- Holds a robot vacuum's dust bin in its bay. Two fingers must release it and draw the bin out in one pull.
- Datum: hinge axis, across the bin's rear. The bin leaves rearward.
- Hinge: open cradles in the bin, 3.7 mm wide, 17.1 to 19.8 mm each side of the middle; a cover shuts them.
- Keeper: a slot 32.6 mm wide in the body's top plate, 19 to 25 mm ahead at the plate's underside. Its rear wall leans 25° rearward as it rises, to 18 mm ahead at the plate's top. The plate's underside is 7.3 mm above the datum, and it is 2.4 mm thick.
- Spring: 6 mm outside, 16.5 mm ahead, on a seat 6.5 mm below; it pushes up, with 2.6 N at rest.
- Cover's underside, the rest stop: 2.2 mm above. Swing: 9°.
- Finger recess: 34 mm wide, from 11.5 mm ahead to 7.8 mm behind, open below.
- Seals push the bin out with 14 N all the time.
- 60,000 a year.

Pulling rearward below the hinge has to lower a tooth ahead of it, which makes this a bell crank. I mould it in acetal: it slides on the keeper without grease and its own pins can be the hinge.

The 14 N must not open it. The tooth's holding face is therefore nearly square to the line to the hinge, so the push passes through the axis and hardly turns the catch. Over the 9° the tooth drops about 3 mm and clears the plate by 1 mm. Its tip tapers by 0.45 mm to find the slot.

That taper keeps to the tooth's top 1 mm, so that 1 mm of the holding face stands in the slot. A taper over 1.7 mm would leave only 0.3 mm there. If the bin sat lower than that, the plate's edge would bear on the taper, and the 14 N would turn the catch open on a lever of about 4 mm. That is some 55 N mm against the spring's 43, and only friction would be left to hold the bin. The short taper has its own limit. It stands upright, so on a bin more than 1 mm low the lever is about 8 mm and the 14 N turns the catch with some 114 N mm, which spring and friction together may not hold. The bay must keep the bin from sitting that low.

The paddle is 31 mm wide and 2.6 mm thick, and hangs almost 28 mm below the axis, so the fingers have a longer lever than the spring. A thicker lip at its foot gives them a hold. The pins are 3.5 mm across, with shoulders that centre the catch between the cheeks. A small cone under the arm keeps the spring in place. The mould parts across the middle, and both halves draw along the hinge.

The model, in CadQuery:

```python
"""Bin catch. A bell crank. Two fingers hook behind its paddle: their pull drops the tooth, and then draws the bin. x points rearward, y up, and z along the hinge from the catch's middle. The hinge axis lies at CATCH_AXIS, not at the origin."""

import math
import cadquery as cq

DRAFT = 0.6  # degrees, on the pins' shoulders; the profile's sides have 0.5, and the pins none
BIN_R = 162.3
BIN_TOP = 64.3
GRIP_W = 34
CATCH_W = 31
CATCH_AXIS = (154.5, 57.8)
CATCH_PIN = 3.5
CATCH_T = 2.6
CATCH_LOW = 30
CATCH_Y = 130
CATCH_POST = 138
CATCH_TOP = 60
TOOTH = [(135.15, 64.6), (136.3, 67.1)]  # its face is square to the line to the axis, so that a pull on the bin doesn't turn it
TOOTH_LEAD = (0.45, 1)  # how far, and over what height, its tip tapers away from the keeper; 1 mm of the face below it stands in the slot


def inset(points, d):
    """The counterclockwise polygon with its sides moved inward by d and its corners kept sharp."""
    normals = []
    for (x0, y0), (x1, y1) in zip(points, points[1:] + points[:1]):
        length = math.hypot(x1 - x0, y1 - y0)
        normals.append(((y0 - y1) / length, (x1 - x0) / length))
    moved = []
    for i, (x, y) in enumerate(points):
        (ax, ay), (bx, by) = normals[i - 1], normals[i]
        k = d / (1 + ax * bx + ay * by)
        moved.append((x + k * (ax + bx), y + k * (ay + by)))
    return moved


def polygon_face(points):
    return cq.Face.makeFromWires(cq.Wire.makePolygon([cq.Vector(*p) for p in points], close=True))


def drafted(points, width, draft=DRAFT):
    """The outline at z = 0, narrowing toward both ends of the width."""
    middle = [(x, y, 0) for x, y in points]
    small = inset(points, width / 2 * math.tan(math.radians(draft)))
    faces = []
    for z1 in (width / 2, -width / 2):
        end = [(x, y, z1) for x, y in small]
        faces.append(polygon_face(end))
        for i in range(len(points)):
            faces.append(polygon_face([middle[i - 1], middle[i], end[i], end[i - 1]]))
    return cq.Workplane(obj=cq.Solid.makeSolid(cq.Shell.makeShell(faces)))


(y, z), under, face = CATCH_AXIS, CATCH_TOP - CATCH_T, BIN_R - 1
back = face - CATCH_T
root, top = cq.Vector(TOOTH[0]), cq.Vector(TOOTH[1])
land, tip = top + (root - top) * (TOOTH_LEAD[1] / (top.y - root.y)), top - cq.Vector(TOOTH_LEAD[0], 0)
tooth = [(at.x, at.y) for at in (root, land, tip, tip - cq.Vector(0.7, 0))]
side = [(CATCH_Y, under), (y - 3, under), (y - 1, z - 3), (back, z - 3), (back, CATCH_LOW + 4), (back - 1.2, CATCH_LOW + 1.5), (back - 1.2, CATCH_LOW), (face - 1, CATCH_LOW), (face, CATCH_LOW + 1),
        (face, BIN_TOP - 0.8), (back, BIN_TOP - 0.8), (back, z), (y + 1, z), (y - 1, CATCH_TOP), (CATCH_Y + 3.4, CATCH_TOP), (CATCH_Y + 3.4, CATCH_TOP + 0.8), *tooth, (CATCH_Y, BIN_TOP - 0.2)]

# the hinge pins and their shoulders, turned about the hinge axis
pin_r, pin_end = CATCH_PIN / 2, GRIP_W / 2 + 3
shoulder_r, shoulder_end = (CATCH_PIN + 0.5) / 2, GRIP_W / 2 - 0.1
pins = (
    cq.Workplane(cq.Plane(origin=(*CATCH_AXIS, 0), xDir=(0.6, 0.8, 0), normal=(0.8, -0.6, 0)))
    .polyline([
        (0, -pin_end), (pin_r, -pin_end), (pin_r, -shoulder_end), (shoulder_r, -shoulder_end),
        (shoulder_r + shoulder_end * math.tan(math.radians(DRAFT)), 0),
        (shoulder_r, shoulder_end), (pin_r, shoulder_end), (pin_r, pin_end), (0, pin_end),
    ])
    .close()
    .revolve(360, (0, 0, 0), (0, 1, 0))
)

seat = cq.Solid.makeCone(2.3, 1.8, 1.5, cq.Vector(CATCH_POST, under + 0.3, 0), cq.Vector(0, -1, 0))  # seats the spring

result = drafted(side, CATCH_W, 0.5).union(pins).union(seat)
```
